Between a robot's tool adapter and a gripper beam we need a plate that lets the beam be taken off and put back in the same place.

Datum: the tool axis; x along the beam.
- Above: a steel neck, 159 mm outside, 10 mm wall and 55 long, is welded on centrally.
- Above the neck: a flange held by eleven M12 screws and one pin, on a 200 mm circle at every 30° from +x. The screws go in from below, through your plate; the pin stands in the robot's flange.
- Below: the beam's pad, 280 × 240 mm, has 13.5 mm holes at x = ±124, y = ±18 and ±52, and two 12 mm dowels at (−118, −98) and (118, 98) that stand 14 mm proud. Its screw heads are underneath.

Load: 7 kN hanging; 5.5 kNm of tilt at the wrist's peak torque. Coolant mist. 400 a year.

The heads lie under the beam's pad, so the threads must be in this plate: eight M12, tapped from below. Two reamed 12 mm holes take the dowels and bring the gripper back to its place.

The plate is 280 × 256 × 15 mm. Tilting along the beam pulls on one row of four screws, 264 mm from the far edge, and the hanging load adds its share, 140 mm from that edge: (5.5 + 7 × 0.14) / 0.264 = 24.5 kN. The weakest section runs past the neck's side, 44.5 mm from that row, where two access holes take 14 mm each. There 1.09 kNm on 228 × 15 mm gives about 128 MPa as a mean over the width, which S235 carries.

Eleven 20 mm holes on the 200 circle let the flange's M12 heads and the key pass, and a twelfth lies under the pin. They clear the neck by 10 mm. There is one more 20 mm hole in the centre.

It is a flat plate, so it is cut by laser. Threads and dowel holes are made in a jig after the neck is welded on, so that welding can't shift them.

The part in build123d (millimetres):

```python
"""Saddle."""

import math
from collections import namedtuple
from build123d import *

COARSE = {3: 0.5, 4: 0.7, 5: 0.8, 6: 1, 8: 1.25, 10: 1.5, 12: 1.75, 16: 2, 20: 2.5, 24: 3, 36: 4}
TOOL_CIRCLE = 200
BEAM_HALF = 128
TUBE_WIDE = 60
TUBE_Y = BEAM_HALF - TUBE_WIDE / 2
SADDLE_LONG = 280
THICK = 15
FLIP = Rot(180, 0, 0)
FROM_Y = Rot(90, 0, 0)
UP = Align.CENTER, Align.CENTER, Align.MIN


def polar(r, angle):
    return r * math.cos(math.radians(angle)), r * math.sin(math.radians(angle))


def ring(on, d, angles, start=0):
    """Places on a circle: at the angles given, or so many evenly spaced."""
    angles = [360 * k / angles for k in range(angles)] if isinstance(angles, int) else angles
    return [on * Pos(*polar(d / 2, a + start)) for a in angles]


def grid(on, xs, ys):
    return [on * Pos(x, y) for x in xs for y in ys]


def raised(places, by):
    return [p * Pos(0, 0, by) for p in places]


def flipped(places, by=0):
    return [p * Pos(0, 0, by) * FLIP for p in places]


def outline(points, on=Pos()):
    """A closed sketch through (x, y) or (x, y, corner radius)."""
    with BuildSketch() as sketch:
        with BuildLine():
            Polyline([p[:2] for p in points], close=True)
        make_face()
        for x, y, radius in (p for p in points if len(p) == 3):
            fillet(sketch.vertices().sort_by_distance((x, y, 0))[0], radius)
    return on * sketch.face()


def oblong(x0, x1, y0, y1, *radius):
    return [(x0, y0, *radius), (x1, y0, *radius), (x1, y1, *radius), (x0, y1, *radius)]


def egg(x0, r0, x1, r1, on=Pos()):
    """Two circles on the x axis (x0 < x1) and their tangents."""
    lean = 90 + math.degrees(math.asin((r1 - r0) / (x1 - x0)))
    (u0, v0), (u1, v1) = polar(r0, lean), polar(r1, lean)
    with BuildSketch() as sketch:
        with BuildLine():
            ThreePointArc((x0 + u0, v0), (x0 - r0, 0), (x0 + u0, -v0))
            Line((x0 + u0, -v0), (x1 + u1, -v1))
            ThreePointArc((x1 + u1, -v1), (x1 + r1, 0), (x1 + u1, v1))
            Line((x1 + u1, v1), (x0 + u0, v0))
        make_face()
    return on * sketch.face()


def turned(points, on=Pos(), mode=Mode.ADD):
    """Revolves a half section of (radius, height) about the z axis of a place."""
    revolve(outline(points, on * FROM_Y), Axis(Plane(on).origin, Plane(on).z_dir), mode=mode)


def prism(points, on, height, mode=Mode.ADD):
    extrude(outline(points, on), height, dir=Plane(on).z_dir, mode=mode)


def disc(d, z0, z1, places=(Pos(),), mode=Mode.ADD):
    with Locations(*raised(places, min(z0, z1))):
        Cylinder(d / 2, abs(z1 - z0), align=UP, mode=mode)


def hole(d, z0, z1, places=(Pos(),)):
    disc(d, z0, z1, places, Mode.SUBTRACT)


Cut = namedtuple("Cut", "what kind at d depth inner long pitch point spare", defaults=(0, 0, 0, 140, 0))


def reamed(what, at, d, depth, spare=0):
    """The drill goes `spare` deeper than the reamer."""
    return Cut(what, "ream", at, d, depth, spare=spare)


def tapped(what, at, m, depth, pitch=None):
    return Cut(what, "tap", at, m, depth, pitch=pitch or COARSE[m])


def pilot(cut):
    """Size and depth of the drill that goes before a tap or reamer."""
    if cut.kind == "tap":
        return round(cut.d - cut.pitch + 0.001, 1), cut.depth + 2 * cut.pitch
    return cut.d - 0.3 * (cut.kind == "ream"), cut.depth + cut.spare


LEAD_IN = 0.8


def drill_point(cut):
    """Angle and length of a drill's point; over 25 it is an insert drill with a flat end."""
    d = pilot(cut)[0]
    angle = cut.point if d <= 25 else 180
    return angle, round(d / 2 / math.tan(math.radians(angle / 2)), 6)


def swept(cut):
    """The room that the tools of a feature take away."""
    r = cut.d / 2
    with BuildPart() as room:
        if cut.kind == "arc":
            with BuildSketch():
                with BuildLine():
                    middle = CenterArc((0, 0), cut.inner, -cut.long / 2, cut.long)
                SlotArc(middle, cut.d)
            extrude(amount=cut.depth, dir=(0, 0, 1))
        elif cut.long:
            z0, z1 = (0, cut.depth) if cut.kind == "face" else (-cut.depth, 1)
            extrude(egg(-cut.long / 2, r, cut.long / 2, r, Pos(0, 0, z0)), z1 - z0, dir=(0, 0, 1))
        elif cut.kind in ("face", "back", "groove"):
            turned(oblong(cut.inner / 2, r, 0, cut.depth))
        elif cut.kind == "bore":
            turned([(0, 1), (r + LEAD_IN + 1, 1), (r, -LEAD_IN), (r, -cut.depth), (0, -cut.depth)])
        else:
            d, depth = pilot(cut)
            steps = dict.fromkeys([(r, -cut.depth), (d / 2, -cut.depth), (d / 2, -depth)])
            turned([(0, 3), (r, 3), *steps, (0, -depth - drill_point(cut)[1])])
    return room.part


def machine(cuts):
    for cut in cuts:
        room = swept(cut)
        add([place * room for place in cut.at], mode=Mode.SUBTRACT, clean=False)


DOWEL, *TOOL_HOLES = ring(Pos(), TOOL_CIRCLE, 12)
SADDLE_HOLES, SADDLE_DOWELS = grid(Pos(), (-124, 124), (-52, -18, 18, 52)), [Pos(side * 118, side * TUBE_Y) for side in (-1, 1)]
SADDLE_CUTS = [tapped("Saddle screws", flipped(SADDLE_HOLES), 12, THICK + 4), reamed("Dowels", flipped(SADDLE_DOWELS), 12, THICK + 1)]

with BuildPart() as saddle:
    prism(oblong(-SADDLE_LONG / 2, SADDLE_LONG / 2, -BEAM_HALF, BEAM_HALF, 8), Pos(), THICK)
    machine(SADDLE_CUTS)
    hole(20, 0, THICK, [Pos(), DOWEL, *TOOL_HOLES])  # the flange's screws and their key go in through eleven of these

result = saddle.part
```
